This tube holds a servo motor's stator and joins its end shields. z runs back from its front end, y is up.

- Stator: 102.1 across, z = 30 to 149, entered from the front, gripped by at least 0.10 when cold. A 3.1 wide notch along its −x side, at y = 9, can clock it.
- Shields: at z = 0 and 204, spigots 103 × 6.5 with O-rings, M5 screws at (±51, ±32.5); the rear one also has a 3 mm pin at (32.5, −51).
- Flange screws: M8 heads, 13 across, at (±46, ±46) from z = 0 back.
- Connector box: on top at z = 175, seat 56.2 above the axis and electrically bare, M4 screws at ±21; leads pass at z = 177.5, x = 1, in a grommet for a 16 hole; earth screw M4 at z = 168.5, x = −12.
- Rating plate: −x side, 1.6 pins at z = 17 and 89.

Peak torque is 15 N m, the wall reaches 100 °C, and we build 3,000 a year.

The M8 heads and the M5 screws compete for the corners, so the section is a cross: 113 across, arms 73 wide, notches of 9 radius that leave about 3 mm round each head. One section over the whole length suits an extrusion in 6063-T6, bored from both ends.

The seat is 102 with a tolerance of −0.03 to 0, so the grip is 0.10 to 0.13. Behind it the bore stays at 100, and that 1 mm step stops the stator. The wall is 5.5 at the flats and 4.35 in the notches, where the shrink stress peaks. Mean hoop stress is up to 0.13 / 102 × 70,000 = 89 MPa.

Two 2.98 holes in the side take 3 mm pins: one in the stator's notch, one just ahead of its front face. The connector seat is milled 0.3 deep, and the four M4 holes at its corners are blind, to keep water out. Each flat has two shallow grooves near each edge.

The model, in build123d:

```python
"""Housing."""

import functools
import math
from build123d import *

DRAFT = 1.5
LEAD_IN = 0.5
CORD_LEAD = (0.7, 1.2)  # depth and length of the chamfer that draws an O-ring into its bore
PITCH = {2.5: 0.45, 3: 0.5, 4: 0.7, 5: 0.8, 6: 1}
FLANGE_T = 10
TIE = (51, 32.5)  # the four screws of each shield
SPIGOT = 103
BODY, ARM, NOTCH_R, EDGE_R, HOUSING_L = 113, 73, 9, 0.8, 204
GROOVES, GROOVE_DEPTH = ((25, 29), (31.5, 34.5)), 1.5
EXTRUDED_BORE, REGISTER_L = 100, 7
FRONT_THREAD, REAR_THREAD, BASE_THREAD = 15, 12, 6.6  # lengths of the threads in the tapped holes
SPRING_PIN_D = 3
DOWEL_IN, DOWEL_AT = 5, (32.5, -51)  # the spring pin clocks the rear shield, and with it the encoder
LEAD_HOLE, LEAD_HOLE_AT = 16, (2.5, 1)  # from the middle of the connector base
BOX_SEAT, BOX_SEAT_R, BOX_SEAT_DEPTH = (52, 57), 6, 0.3  # milled and kept bare of paint: it earths the lug and the connector housing
EARTH_AT = (-6.5, -12)
PLATE_X = 63
PIN_D = 1.6
PIN_SPAN = 72
PIN_HOLE = 3
STATOR_D = 102
SHEET, SHEETS, STACK_Z = 0.35, 340, 40  # stacked to height, a sheet more or less; at 300 Hz this sheet loses about 29 W/kg
STACK_L = round(SHEET * SHEETS)
STATOR_PIN_D, STATOR_PIN_L = 3, 8  # ISO 2338, under the rating plate: one keys the stack, one stops it toward the front
STATOR_PIN_HOLE = STATOR_PIN_D - 0.02  # reamed under size, so that the pins stay fast and tight in the hot wall
KEY_AT = (5, 9)
STOP_PLAY = 0.3
BOX_X = 185
BASE_SCREW = 21
UP = (Align.CENTER, Align.CENTER, Align.MIN)
DOWN = (Align.CENTER, Align.CENTER, Align.MAX)


def polar(radius, angle):
    return radius * math.cos(math.radians(angle)), radius * math.sin(math.radians(angle))


def lean(depth, angle=DRAFT):
    return depth * math.tan(math.radians(angle))


def corners(x, y):
    return [(x, y), (-x, y), (-x, -y), (x, -y)]


def circle_of(diameter, count, start=0):
    return [polar(diameter / 2, start + 360 * i / count) for i in range(count)]


TIES = corners(*TIE)


def corner_arc(before, point, after):
    """Start, middle and end of the arc that rounds a corner; a sharp corner gives its point."""
    here = Vector(point[:2])
    if len(point) < 3:
        return [here]
    a, b = (Vector(before[:2]) - here).normalized(), (Vector(after[:2]) - here).normalized()
    half, radius = math.acos(a.dot(b)) / 2, point[2]
    return [here + a * radius / math.tan(half), here + (a + b).normalized() * radius * (1 / math.sin(half) - 1), here + b * radius / math.tan(half)]


def outline(points, plane=Plane.XY):
    """A face through the points; a third number rounds that corner."""
    if sum(a[0] * b[1] - a[1] * b[0] for a, b in zip(points, [*points[1:], points[0]])) < 0:
        points = points[::-1]
    arcs = [corner_arc(points[i - 1], p, points[(i + 1) % len(points)]) for i, p in enumerate(points)]
    with BuildSketch(plane) as sketch:
        with BuildLine():
            for last, arc in zip(arcs[-1:] + arcs, arcs):
                Line(last[-1], arc[0])
                if len(arc) > 1:
                    ThreePointArc(*arc)
        make_face()
    return sketch.sketch


def section(profile):
    return outline([(d / 2, *rest) for d, *rest in profile], Plane.XZ)


def drill_depth(size, thread):
    """Depth of the tap drill's full diameter under a thread of that length."""
    return thread + 2 * PITCH[size]


def blind_hole(diameter, depth):
    """A drilled hole below z = 0, with its point."""
    with BuildPart() as hole:
        revolve(section([(0, 0), (diameter, 0), (diameter, -depth), (0, -depth - lean(diameter / 2, 20))]), Axis.Z)
    return hole.part


@functools.cache
def tapped_hole(size, thread):
    """A blind thread below z = 0, at its major diameter, and the tap drill's hole beyond it."""
    with BuildPart() as hole:
        Cylinder(size / 2, thread, align=DOWN)
        add(blind_hole(size - PITCH[size], drill_depth(size, thread)))
    return hole.part


def register_profile(diameter, mouth, way, depth, lead=(LEAD_IN, LEAD_IN)):
    """From the mouth of a bore to its floor."""
    return [(diameter + 2 * lead[0], mouth), (diameter, mouth + way * lead[1]), (diameter, mouth + way * depth)]


def cross_outline(grooved):
    """The housing's section: four arms with rounded notches between them."""
    half, arm = BODY / 2, ARM / 2
    flank = [p for a, b in GROOVES for p in ((half, a, EDGE_R), (half - GROOVE_DEPTH, a, EDGE_R), (half - GROOVE_DEPTH, b, EDGE_R), (half, b, EDGE_R))] if grooved else []
    eighth = [*flank, (half, arm, EDGE_R)]
    quarter = [*eighth, (arm, arm, NOTCH_R), *[(y, x, r) for x, y, r in reversed(eighth)]]
    return [(c * x - s * y, s * x + c * y, r) for c, s in ((1, 0), (0, 1), (-1, 0), (0, -1)) for x, y, r in quarter]


STATOR_SEAT = (STACK_Z - FLANGE_T, STACK_Z - FLANGE_T + STACK_L)
HOUSING_FRONT_BORE = [*register_profile(SPIGOT, 0, 1, STATOR_SEAT[0] - 2, CORD_LEAD), (STATOR_D, STATOR_SEAT[0]), (STATOR_D, STATOR_SEAT[1])]
HOUSING_REAR_BORE = register_profile(SPIGOT, HOUSING_L, -1, REGISTER_L, CORD_LEAD)
HOUSING_TOP = Plane(origin=(0, BODY / 2 - BOX_SEAT_DEPTH, BOX_X - FLANGE_T), x_dir=(0, 0, 1), z_dir=(0, 1, 0))
HOUSING_SIDE = Plane(origin=(-BODY / 2, 0, PLATE_X - FLANGE_T), x_dir=(0, 0, 1), z_dir=(-1, 0, 0))
BASE_SCREWS = corners(BASE_SCREW, BASE_SCREW)
PLATE_PINS = circle_of(PIN_SPAN, 2)
STATOR_PINS = [(STACK_Z + KEY_AT[0] - PLATE_X, KEY_AT[1]), (STACK_Z - STOP_PLAY - STATOR_PIN_D / 2 - PLATE_X, 0)]
TOP_WALL = 10  # a through hole's depth under the connector base

with BuildPart() as housing:
    extrude(outline(cross_outline(True)), HOUSING_L, dir=(0, 0, 1))
    Cylinder(EXTRUDED_BORE / 2, HOUSING_L, align=UP, mode=Mode.SUBTRACT)
    revolve(section([(0, 0), *HOUSING_FRONT_BORE, (0, STATOR_SEAT[1])]), Axis.Z, mode=Mode.SUBTRACT)
    revolve(section([(0, HOUSING_L), *HOUSING_REAR_BORE, (0, HOUSING_L - REGISTER_L)]), Axis.Z, mode=Mode.SUBTRACT)
    with Locations(Rot(180, 0, 0)), Locations(*TIES):
        add(tapped_hole(5, FRONT_THREAD), mode=Mode.SUBTRACT)
    with Locations((0, 0, HOUSING_L)):
        with Locations(*TIES):
            add(tapped_hole(5, REAR_THREAD), mode=Mode.SUBTRACT)
        with Locations(DOWEL_AT):
            add(blind_hole(SPRING_PIN_D, DOWEL_IN + 0.5), mode=Mode.SUBTRACT)
    with BuildSketch(HOUSING_TOP):
        RectangleRounded(*BOX_SEAT, BOX_SEAT_R)
    extrude(amount=BOX_SEAT_DEPTH, mode=Mode.SUBTRACT)
    with Locations(HOUSING_TOP):
        with Locations(*BASE_SCREWS):
            add(tapped_hole(4, BASE_THREAD), mode=Mode.SUBTRACT)
        with Locations(LEAD_HOLE_AT):
            Cylinder(LEAD_HOLE / 2, TOP_WALL, align=DOWN, mode=Mode.SUBTRACT)
        with Locations(EARTH_AT):
            Cylinder(4 / 2, TOP_WALL, align=DOWN, mode=Mode.SUBTRACT)
    with Locations(HOUSING_SIDE):
        with Locations(*PLATE_PINS):
            add(blind_hole(PIN_D, PIN_HOLE), mode=Mode.SUBTRACT)
        with Locations(*STATOR_PINS):
            Cylinder(STATOR_PIN_HOLE / 2, STATOR_PIN_L, align=DOWN, mode=Mode.SUBTRACT)

result = housing.part
```
